An oil diffusion pump condenses hot oil vapour on its casing wall. This part carries cooling water round the upper half of that wall.

- Heights count from the plane under the pump. The foreline is on the left.
- The wall is 202 mm across outside, down to a rounded shoulder at height 325, and 184 mm below it.
- Water enters from a port behind the wall, through a 6.5 mm hole in its left flank, at height 417 and 107 mm behind the pump's axis. The port's own 5 mm waterway must stay open.
- It leaves into the right end of a 6.5 mm sleeve at height 256, centred 96.5 mm behind the axis.
- A copper lug inside the left wall, at heights 387 to 455, brings in about 10 W.
- Water: 1 l/min, 15 to 25 °C, 4 bar, in one unbranched path.
- A 279.4 mm flange closes the top, so the part goes on from below.
- 300 a year.

One unbranched path means one length of tube, wound before it is slid up the casing. Copper spreads the cold along the wall, bends easily and can be silver brazed to it.

The tube is 6.35 mm across with a 0.9 mm wall. It makes about 4.7 turns on the wide wall at 19 mm pitch and 3.7 on the narrow one at 17 mm. Two turns cross behind the lug, at heights of about 413 and 395.

Between the two diameters, half a turn is wound about an axis shifted 4.5 mm sideways. This carries the tube past the shoulder without a sharp bend. The turns on the straight walls stand 0.075 mm off them, which leaves a gap for braze. The end bends have a 14 mm radius, and the top end stops at the edge of the port's waterway.

At 1 l/min the water runs at 1.0 m/s in the 4.55 mm bore. Over 5.7 m the drop is 0.038 x 5.7 / 0.00455 x 525 = 25 kPa, small against 4 bar.

CAD program (CadQuery, mm):

```python
"""Upper coil."""

from math import acos, atan2, cos, degrees, hypot, pi, radians, sin, tan
import cadquery as cq

UPPER_R, LOWER_R = 101, 92
TUBE_D, TUBE_WALL, BEND_R = 6.35, 0.9, 14
LIE = TUBE_D / 2 + 0.075  # tube centre over the wall, with the braze gap
SIDE_HOLE = 6
WATERWAY = 5
WATER_IN = cq.Vector(0, UPPER_R, 417)
SPLICE = cq.Vector(0, LOWER_R + 4.5, 256)  # the tube ends here, halfway along the sleeve
STEP_Z = (328.5, 319.5)  # where the coil leaves the upper shell and meets the lower
LEAD = 2  # the lead of a helix sets in over 4 mm, half of it on the straight


def polar(r, angle, z=0):
    return cq.Vector(r * cos(radians(angle)), r * sin(radians(angle)), z)


def wrap(x, radius, start, end, turns, top, bottom, lead_in=0, lead_out=0):
    """The helix that a tube follows down round an axis at x, less its leads."""
    turns += (end - start) % 360 / 360
    pitch = (top - bottom) / turns
    length = turns * hypot(2 * pi * radius, pitch)
    skipped = lead_in / length
    height = (top - bottom) * (1 - (lead_in + lead_out) / length)
    foot = cq.Plane(
        origin=(x, 0, top - (top - bottom) * skipped),
        xDir=polar(1, start + 360 * turns * skipped),
        normal=(0, 0, -1),
    )
    helix = cq.Wire.makeHelix(pitch, height, radius, lefthand=True)
    return helix.moved(cq.Location(foot)).Edges()[0]


def bend(before, corner, after):
    """Two straights with a bend between them."""
    u, v = (corner - before).normalized(), (after - corner).normalized()
    setback = BEND_R * tan(u.getAngle(v) / 2)
    p, q = corner - u * setback, corner + v * setback
    return [
        cq.Edge.makeLine(before, p),
        cq.Edge.makeTangentArc(p, u, q),
        cq.Edge.makeLine(q, after),
    ]


def lead(before, after):
    """The short curve between a straight and a helix."""
    return cq.Edge.makeSpline(
        [before.endPoint(), after.startPoint()],
        [before.tangentAt(1), after.tangentAt(0)],
    )


def centre_line():
    """The straights, bends and helices of the coil, in order."""
    upper, lower = UPPER_R + LIE, LOWER_R + LIE
    inlet = WATER_IN + cq.Vector(-13, SIDE_HOLE, 0)
    outlet = SPLICE + cq.Vector(13, 0, 0)
    start = degrees(atan2(inlet.y, inlet.x) + acos(upper / hypot(inlet.x, inlet.y)))
    end = degrees(atan2(outlet.y, outlet.x) - acos(lower / hypot(outlet.x, outlet.y)))

    entry = bend(
        WATER_IN + cq.Vector(-WATERWAY / 2, SIDE_HOLE, 0),
        inlet,
        polar(upper, start, WATER_IN.z) - polar(LEAD, start + 90),
    )
    helices = [
        wrap(0, upper, start, 0, 4, WATER_IN.z, STEP_Z[0], lead_in=LEAD),
        wrap((UPPER_R - LOWER_R) / 2, (UPPER_R + LOWER_R) / 2 + LIE, 0, 180, 0, *STEP_Z),
        wrap(0, lower, 180, end, 3, STEP_Z[1], SPLICE.z, lead_out=LEAD),
    ]
    leaving = bend(polar(lower, end, SPLICE.z) + polar(LEAD, end + 90), outlet, SPLICE)
    return [
        *entry,
        lead(entry[-1], helices[0]),
        *helices,
        lead(helices[-1], leaving[0]),
        *leaving,
    ]


def tube(edges, d, wall):
    """The swept outside and bore, closed by a ring at each end."""
    path = cq.Wire.assembleEdges(edges)
    start, direction = edges[0].startPoint(), edges[0].tangentAt(0)
    skins = [
        cq.Workplane(obj=cq.Solid.sweep(cq.Wire.makeCircle(r, start, direction), [], path))
        for r in (d / 2, d / 2 - wall)
    ]
    ends = [
        cq.Face.makeFromWires(a.outerWire(), [b.outerWire()])
        for a, b in zip(*(skin.faces("%PLANE").vals() for skin in skins))
    ]
    sides = [f for skin in skins for f in skin.faces("not %PLANE").vals()]
    return cq.Solid.makeSolid(cq.Shell.makeShell(ends + sides))


result = cq.Workplane(obj=tube(centre_line(), TUBE_D, TUBE_WALL))
```
